Grass enters our mower's deck through a mouth at the front, and stones must not leave the same way. Design the curtain that hangs over it.

The deck's wall is a ring of 415 mm outside radius. Measured down from its top edge, it ends at 87 mm, but over the front 90 degrees it is cut back to 80 mm. At the lowest cutting height the top edge is 96 mm above the ground. Nineteen M6 bolts, spaced 5 degrees over those 90 degrees, sit 10 mm below the top edge; a steel strip over them, 20 mm high, spreads their grip.

The curtain must let tall grass in, fall back at once and survive sun, frost and petrol splashes. It drags over stumps and will be replaced at depots. 300 a year.

The curtain must bend for grass and close behind it, so it is rubber: 4 mm chloroprene sheet, which stands sun and frost well and takes petrol splashes. EPDM would stand the weather slightly better, but it swells and softens in petrol.

It is cut flat, about 700 mm long, and bent round the wall by its bolts, so no mould is needed for 300 a year. It covers 96 degrees, 3 more than the mouth at each end, which leaves some 20 mm of rubber beyond the last bolts. Height is 96 mm: at the lowest cut it just reaches the ground, and at any setting it hangs 16 mm below the mouth's upper edge.

Nine slits, 2 mm wide and 40 mm high, divide the lower part into ten flaps, the inner ones about 71 mm wide. A stump then lifts one or two flaps and the rest stay shut. The upper 56 mm is whole, so the clamped band keeps its strength. The bolt holes are 6.6 mm.

CAD program (CadQuery, mm):

```python
"""Skirt."""

from math import cos, radians, sin
import cadquery as cq


def polar(radius, angle, centre=(0, 0)):
    return (centre[0] + radius * cos(radians(angle)), centre[1] + radius * sin(radians(angle)))


CLEAR = {3: 3.2, 4: 4.5, 6: 6.6, 8: 9, 10: 11, 12: 13}
DECK_R = 415
DECK_TOP = 260
DECK_T = 3
SKIRT_ANGLE = 96
SKIRT_T = 4  # chloroprene sheet; EPDM would swell in petrol
SKIRT_H = 96
STRIP_H = 20
SKIRT_SLITS, SLIT_W, SLIT_H = [-90 + 10 * k for k in range(-4, 5)], 2, 40
SKIRT_BOLT_Z = DECK_TOP - DECK_T - STRIP_H / 2
SKIRT_BOLTS = [-90 + 5 * k for k in range(-9, 10)]


def sector(inner, outer, middle, angle):
    """Part of a ring."""
    start, end = middle - angle / 2, middle + angle / 2
    return (
        cq.Workplane("XY")
        .moveTo(*polar(inner, start))
        .threePointArc(polar(inner, middle), polar(inner, end))
        .lineTo(*polar(outer, end))
        .threePointArc(polar(outer, middle), polar(outer, start))
        .close()
    )


def skirt_holes(radius):
    return [
        cq.Plane(origin=(*polar(radius, angle), SKIRT_BOLT_Z - DECK_TOP + DECK_T), normal=(*polar(1, angle), 0))
        for angle in SKIRT_BOLTS
    ]


inner = DECK_R
thickness = SKIRT_T
height = SKIRT_H
slits = SKIRT_SLITS

part = sector(inner, inner + thickness, -90, SKIRT_ANGLE).extrude(-height)

for plane in skirt_holes(inner):
    part = part.cut(cq.Workplane(plane).circle(CLEAR[6] / 2).extrude(10, both=True))

slit = (
    cq.Workplane("XY")
    .box(4 * thickness, SLIT_W, SLIT_H, centered=(True, True, False))
    .translate((inner, 0, -height))
)
for angle in slits:
    part = part.cut(slit.rotate((0, 0, 0), (0, 0, 1), angle))

result = part
```
